One of two arms that carry a dredging head, and close the right end of its hood; 40 a year, in muddy fresh water. From the pivot, a 20 mm pin whose flange has three M6 screws on a 40 mm circle, the auger's axis lies 680 mm forward and 155 mm down. There an 86 mm bearing housing, with a 113 mm flange and four M6 screws on a 102 mm circle, must line up with its partner in the opposite arm, 609 mm away. The hood's section stays within 120 mm of that axis, each way. A 50.8 mm tube meets the inner face 550 mm forward and 55 mm down. The arm swings 18° down and 22° up, in the plane of a track plate whose rounded end, radius 92 mm, is centred 328 mm forward and 265 mm down. The pivot loads it with up to 3.2 kN across and 7.5 kN along.

Everything here lies in one plane, so a laser-cut plate of 12.7 mm 304 serves as arm and hood end in one.

The track plate shapes the underside. The arm arches over it, and at 18° down still clears it by about 17 mm. That leaves a depth of 80 mm at the arch, 400 mm from the pivot. Bending there is 3.2 kN × 400 mm over 13,500 mm³, or 95 MPa; with the pull along the arm it is about 102, against a yield of 215.

Welding to hood and tube would spoil the alignment of the housings. So the large hole is cut small, then bored to 86 mm in line with its partner after welding, with a 116 mm seat faced 2 mm deep. Two 9 mm holes hold the arm in the jig for both jobs. Pin hole and threads are finished then too.

The front jig hole is 75 mm forward of the auger's axis and 75 mm up, inside the hood. Further out, at 104 mm each way, it would lie just where the hood's sloping front sheet meets the inner face, with no room for a screw's head or nut. Here its centre is 36 mm from that sheet and 48 mm from the edge of the faced seat, so screw and cutter both have room. The designers of the opposite arm and of the jig are asked to put their front holes at the same 75 mm.

CAD program (build123d, mm):

```python
"""Right arm. x points forward and y up, with the pivot at (500, 395); the inner face is at z = 0."""

import math
from functools import cache
from build123d import *

T13 = 12.7
EDGE_BREAK = 0.3  # on cut edges that a hand meets
CLEAR = {3: 3.4, 5: 5.5, 6: 6.6, 8: 9, 10: 11, 12: 13.5, 16: 17.5}
PIN_D = 20
PIVOT = (500, 395)
AUGER = (1180, 240)
HOUSING_D = 86
SPOT_D, SPOT_DEPTH = 116, 2  # the housings' seats are bored and faced in line after welding
JIG_HOLES = [(900, 402), (AUGER[0] + 75, AUGER[1] + 75)]  # an arm is screwed down by these for welding and boring; the front one is inside the hood, clear of its sheet
CUT = Mode.SUBTRACT


def polar(r, angle, about=(0, 0)):
    return (about[0] + r * math.cos(math.radians(angle)), about[1] + r * math.sin(math.radians(angle)))


def circle_of(d, count, start=0, about=(0, 0)):
    """Points on a pitch circle."""
    return [polar(d / 2, start + 360 * k / count, about) for k in range(count)]


def outline(*corners):
    """A polygon; a corner (x, y, r) is rounded."""
    with BuildSketch() as sketch:
        Polygon(*[c[:2] for c in corners], align=None)
        for c in corners:
            if len(c) > 2:
                fillet(sketch.vertices().sort_by_distance((*c[:2], 0))[0], c[2])
    return sketch.sketch


def discs(d, points=((0, 0),)):
    with BuildSketch() as sketch, Locations(*points):
        Circle(d / 2)
    return sketch.sketch


def boss(sketch, z0, z1, plane=Plane.XY, mode=Mode.ADD):
    """Extrudes a sketch from z0 to z1 above a plane."""
    extrude(plane.offset(z0) * sketch, z1 - z0, dir=plane.z_dir, mode=mode)


def pocket(sketch, z0, z1, plane=Plane.XY):
    boss(sketch, z0, z1, plane, CUT)


def break_edges(part, t, outside=None):
    """Brushing breaks the cut edges of sheet t thick, round holes aside; where a hand meets one face only, that lies at z = outside."""
    crosses = lambda edge: abs(edge.length - t) < 0.001
    edges = [edge for face in part.faces() if sum(map(crosses, face.edges())) == 2 for edge in face.edges() if not crosses(edge)]
    chamfer([edge for edge in edges if outside is None or abs((edge @ 0).Z - outside) < t / 2], EDGE_BREAK)


PIN_SCREWS = circle_of(40, 3)
HOUSING_SCREWS = circle_of(102, 4, 45)


def arm(top, outside, brushed):
    """A lift arm that runs on as the hood's end plate; it arches over the track plate's rounded end. Its outer face is at z = outside."""
    y, z = AUGER
    with BuildPart() as part:
        with BuildSketch():
            add(outline((PIVOT[0] - 48, PIVOT[1] - 48, 42), (900, 362, 60), (y - 130, 290, 40), (y - 130, z - 74, 20), (y - 62, z - 121, 20), (y + 70, z - 94, 40),
                        (y + 126, z - 10, 60), (y + 126, z + 130, 30), *top, (PIVOT[0] - 48, PIVOT[1] + 48, 42)))
            with Locations(PIVOT):
                Circle(PIN_D / 2, mode=CUT)
                add(discs(6, PIN_SCREWS), mode=CUT)
            with Locations(AUGER):
                Circle(HOUSING_D / 2, mode=CUT)
                add(discs(6, HOUSING_SCREWS), mode=CUT)
            add(discs(CLEAR[8], JIG_HOLES), mode=CUT)
        extrude(amount=T13)
        if brushed:
            break_edges(part, T13)
        pocket(discs(SPOT_D, [AUGER]), outside - SPOT_DEPTH, outside + SPOT_DEPTH)
    return part.part


@cache
def make_right_arm(brushed=True):
    return arm([(AUGER[0] - 70, AUGER[1] + 130, 60), (900, 442, 120)], T13, brushed)


result = make_right_arm()
```
